The lid of a robot's hull is a 3 mm sheet of 5052 aluminium that presses on a foam seal. Between its screws it would bow upward and leak. This part stiffens it across each end.

- It sits under the lid between two lengthwise stiffeners, whose inner faces are 272 mm apart.
- The screws that hold the lid down are 312 mm apart across it.
- The seal pushes up with about 0.2 N per mm of length.
- The lid may rise by no more than 0.3 mm, since the foam is squeezed by only 2 mm.
- It is fixed for good, and no fastener may pierce the lid.
- Two to a lid, 100 a year.

A flat bar on edge gives the most stiffness for its weight. It is cut from the same 3 mm 5052 as the lid, so the two weld together without holes.

Count a 20 mm strip of lid with it. The strip alone has a second moment of 45 mm⁴ and between the screws would rise 5 × 0.2 × 312⁴ / (384 × 70,000 × 45) = 7.8 mm. With a bar 12 mm deep the pair has about 1,740 mm⁴, and the rise falls to 0.20 mm. The bar stops 20 mm short of the screws at each end, and the bare lid there adds 0.02 mm, which still leaves the rise under 0.3 mm.

The length is 272 mm, so it fits between the lengthwise stiffeners and can be welded to the lid in short stitches, which pull the sheet less than a full seam. The two lower corners are cut off by 2 mm. Laser cutting gives the finished shape with no bend.

The part in build123d (millimetres):

```python
"""Lid cross rib."""

from functools import cache
from build123d import *

SHEET = 3
HATCH = (-587, 71, 142)  # rear, front and half width of the opening
RIB_INSET = 3
CROSS_RIB_DEPTH = 12
RIB_HALF = HATCH[2] - RIB_INSET


def rib(length, depth, lead_in):
    with BuildPart() as bar:
        with BuildSketch() as outline:
            Rectangle(length, depth, align=(Align.CENTER, Align.MAX))
            chamfer(outline.vertices().group_by(Axis.Y)[0], lead_in)
        extrude(amount=SHEET)
    return bar.part


@cache
def make_lid_cross_rib():
    return rib(2 * (RIB_HALF - SHEET), CROSS_RIB_DEPTH, 2)


result = make_lid_cross_rib()
```
